The turning base of a small desktop arm needs a floor that joins its two side cheeks to the servo below. The servo's axis is the origin; x runs backward, y to the right as the arm faces.

A two-armed horn lies on top of the floor. Its hub is 7 mm across and passes through, and its M2 screws sit at x ±13. A fixed ring, 30 to 37 mm across, lies below, and the floor leans on it when the arm stretches. Between the ring and the horn's arms there is 3.2 mm. The cheeks are 3 mm thick, with inner faces at y −28.35 and +22.25 and slots at x −24.1 to −13.9 and 1.9 to 12.1. Cross plates, to which both cheeks are screwed, limit the floor to x −30.5 to 19.5. Loads are a tilting moment of 0.13 N m and a servo stall of 0.18 N m. Indoors, 50 a year.

With 3.2 mm between ring and horn, a 3 mm plate leaves 0.2 mm of running gap, and sheets gauged to within 0.15 mm keep it between 0.05 and 0.35 mm. The ring is printed, and one that comes out high can drag on a thick plate; it is then lapped at assembly. With that done the floor turns freely, then rests on the ring as soon as the arm tilts it. I laser-cut it from acrylic, whose smooth face also slides on the ring.

The plate fills the space between the cheeks and keeps 0.2 mm to each cross plate. Two tabs a side, 10 mm long, go through the cheeks' slots and end flush outside, so the cheeks can shift along it by no more than the slots' 0.2 mm of play. The screws into the cross plates keep them from sliding off the tabs.

A 7.2 mm hole lets the hub through. Two M2 threads at ±13 mm hold the horn, and at stall each takes 0.18 / 0.026 = 7 N. Across the hub hole, the weakest line, 43 mm of width is left, and the tilting moment stresses it by about 2 MPa.

CAD program (CadQuery, mm):

```python
"""Turret floor. Lies between the base servo's horn and the servo plate's ring."""

import cadquery as cq

T = 3  # cast acrylic, from sheets gauged to within 0.15
PLAY = 0.2  # to each cross plate, and on the hub hole's diameter
END_PLAY = 0.1  # in the pivots of the arm's links, which lie in layers between the cheeks
LAYER = T + END_PLAY / 2
M2 = 2
HORN_HUB = 7
HORN_SEAT = 12.2
HORN_SCREW = 13
FOREARM_Y = 10  # inner faces of the links' layers, from which the cheeks' places follow
UPPER_Y = FOREARM_Y + LAYER
TRIANGLE_Y = UPPER_Y + LAYER
LEVEL_Y = TRIANGLE_Y + LAYER
FAR_CHEEK_Y = UPPER_Y + HORN_SEAT - T
NEAR_CHEEK_Y = -(LEVEL_Y + HORN_SEAT - T)
CROSS_X = (-32, 21)
FLOOR_TABS = [(-24, -14), (2, 12)]


def rect(x0, y0, x1, y1):
    return (
        cq.Workplane("XY")
        .center((x0 + x1) / 2, (y0 + y1) / 2)
        .rect(x1 - x0, y1 - y0)
        .extrude(T)
    )


floor = rect(CROSS_X[0] + T / 2 + PLAY, NEAR_CHEEK_Y, CROSS_X[1] - T / 2 - PLAY, FAR_CHEEK_Y)
for x0, x1 in FLOOR_TABS:
    floor = floor.union(rect(x0, NEAR_CHEEK_Y - T, x1, FAR_CHEEK_Y + T))

result = (
    floor.faces(">Z")
    .workplane(origin=(0, 0, 0))
    .pushPoints([(0, 0)])
    .hole(HORN_HUB + PLAY)
    .pushPoints([(-HORN_SCREW, 0), (HORN_SCREW, 0)])
    .hole(M2)
)
```
